Four links stand between a robot's pelvis and chest and let the torso sway 10° each way with its shoulders level.

- Datum: the foot pivot; z up.
- Pivots, all fore and aft: foot at 0, crossbar at z = 77 (front pair only), chest rod at z = 440. Each takes a glued-in sleeve of 8 mm outside diameter, which runs on an M6 bolt or rod.
- A padded stop meets the front pair's inner edge at z = 50 at full lean. It is set for an edge 14 mm from the pivot line.
- One link carries a spare 4 × 15 mm screw eye in its outer edge at z = 245.
- Fore and aft there are 34 mm between the pelvis cheek and the next hanging strip, washers included.
- Load: the 11 kg torso, and at the motor's peak 103 N sideways at each front crossbar pivot.
- Four a year. Expect damp and dry spells.

All four have the same pivot spacing, so I make one pattern and drill them in one jig. Equal spacing is what keeps the shoulders level. Planed pine is light and stiff enough here.

The 28 mm width lies along the sway, which puts the stop's edge at 14 mm. The thickness is 18 mm, which leaves room for washers in the 34 mm gap. In free sway, bending is worst at the crossbar hole: 103 N × 77 × 363 / 440 = 6.5 N·m. With the hole taken out the section has 2,295 mm³, so the stress is 2.8 N/mm². It is higher when the motor drives the torso onto a stop at its peak, because one link then takes it all. The chest pushes that link's head with 18 N from the other front link and 19 N from the leaning weight, which makes 37 N × 390 + 103 N × 27 = 17.2 N·m at the pad. The section is whole there, 2,352 mm³, so the stress is 7.3 N/mm², still far below what pine bears.

Sleeve holes are 8.1 mm, for glue. The strip runs 14 mm past each end pivot, so about 10 mm of wood remains beyond the hole. The eye's pilot is 2.8 mm wide and 16 mm deep. The jig also gives two spare 6.2 mm holes at 107 and 133, and three pilots higher up.

The model, in CadQuery:

```python
"""Upright."""

import cadquery as cq

STRIP = 28
THICK = 18
EASE = 1  # radius of a planed edge
END = 14  # timber beyond a pivot
BOLT_HOLE = 6.2
SLEEVE_HOLE = 8.1
PILOT = {2.9: 2.1, 3: 2.1, 3.5: 2.5, 4: 2.8, 5: 3.5}  # by the screw's diameter
EYE_WIRE = 4
EYE_THREAD = 15
UPRIGHT = 440
CROSSBAR_AT = 77
UPRIGHT_SPARES, UPRIGHT_PILOTS, UPRIGHT_EYE = (107, 133), (263, 365, 416), 245

front = cq.Workplane("XZ", origin=(0, -THICK / 2, 0))
side = cq.Workplane("YZ", origin=(STRIP / 2, 0, 0))

part = (
    cq.Workplane("XY", origin=(0, 0, -END))
    .box(STRIP, THICK, UPRIGHT + 2 * END, centered=(True, True, False))
    .edges("|Z")
    .fillet(EASE)
)
part = (
    part.copyWorkplane(front)
    .pushPoints([(0, z) for z in (0, CROSSBAR_AT, UPRIGHT)])
    .hole(SLEEVE_HOLE)
)
part = (
    part.copyWorkplane(front)
    .pushPoints([(0, z) for z in UPRIGHT_SPARES])
    .hole(BOLT_HOLE)
)
part = (
    part.copyWorkplane(front)
    .pushPoints([(0, z) for z in UPRIGHT_PILOTS])
    .hole(PILOT[4])
)
part = (
    part.copyWorkplane(side)
    .pushPoints([(0, UPRIGHT_EYE)])
    .hole(PILOT[EYE_WIRE], EYE_THREAD + 1)
)

result = part
```
